We need the closed top edge of a rectangular wire fruit basket. Take the basket's vertical centre line and the counter as datum.

Four 6 mm posts carry this edge. Their flat tops are centred at ±174.8 and ±146.8 mm, 107.2 mm up, and lean outward 21.6 degrees along the diagonals. A 6 mm rod from an upper basket lies on each top and ends 0.7 mm outboard of the post's axis. Your part has to back that end and stop it moving outward, against a push of up to 15 N.

Wall arches of 2.2 mm wire meet it from below: nine to a long side, 35 mm apart, and seven to a short side, 37.4 mm apart, with the middle one within 1 mm of the side's centre. A hand rope lies on top. The neighbours are all bare steel wire, and the basket is used in a damp kitchen. We build 30,000 baskets a year.

The rods push outward at all four corners, so the edge should be a closed ring in tension. A 15 N push puts about 11 N into each side, under 1 MPa in a 4 mm wire, so strength does not set the size. Stiffness between the arches matters more: 4 mm wire is about eleven times as stiff as the 2.2 mm arches welded to it.

The ring is S235 wire, bent at four corners on a CNC bender, 358 x 302 mm to the wire's centre. That puts each corner 3 mm outboard of the post's axis. The wire then lies over the outer edge of the post's top, and in the middle of the bend its inner face stands 0.3 mm from the rod's end, close enough to weld.

The corners have a centre-line radius of 6 mm, so 4 mm inside, one wire diameter. The ends meet in a butt weld 18 mm from the middle of the back. That is on a straight and between two arches, where the flash can be ground off.

Bare S235 rusts in a damp kitchen, so the whole basket is powder coated after welding, with a food-safe powder over phosphate.

The part in FreeCAD (millimetres):

```python
"""Lower rim frame. The origin is on the basket's centre line at the height of the wire's centre, 108 mm above the counter; the back is at +Y."""

import math

import FreeCAD as App
import Part
from FreeCAD import Vector

FRAME_D = 4
LOWER_RIM = (358, 302)
CORNER_R = 6  # to the wire's centre
BUTT_X = 18  # the ring is butt welded shut in its back, between two arches' crowns
BUTT_GAP = 0.1  # drawn as welded, without the 3 mm that the upset uses up


def frame_path(length, width):
    """A rectangle that starts and ends at its butt weld."""
    x, y = length / 2, width / 2
    r = CORNER_R
    m = r * (1 - math.sqrt(0.5))  # from the sides to the middle of a corner's arc

    def line(a, b):
        return Part.LineSegment(Vector(*a), Vector(*b)).toShape()

    def arc(a, b, c):
        return Part.Arc(Vector(*a), Vector(*b), Vector(*c)).toShape()

    return Part.Wire([
        line((BUTT_X, y), (-x + r, y)),
        arc((-x + r, y), (-x + m, y - m), (-x, y - r)),
        line((-x, y - r), (-x, -y + r)),
        arc((-x, -y + r), (-x + m, -y + m), (-x + r, -y)),
        line((-x + r, -y), (x - r, -y)),
        arc((x - r, -y), (x - m, -y + m), (x, -y + r)),
        line((x, -y + r), (x, y - r)),
        arc((x, y - r), (x - m, y - m), (x - r, y)),
        line((x - r, y), (BUTT_X + BUTT_GAP, y)),
    ])


path = frame_path(*LOWER_RIM)
d = FRAME_D

profile = Part.Wire(
    Part.makeCircle(d / 2, Vector(BUTT_X, LOWER_RIM[1] / 2, 0), Vector(-1, 0, 0))
)
result = path.makePipeShell([profile], True, False)
Part.show(result)
```
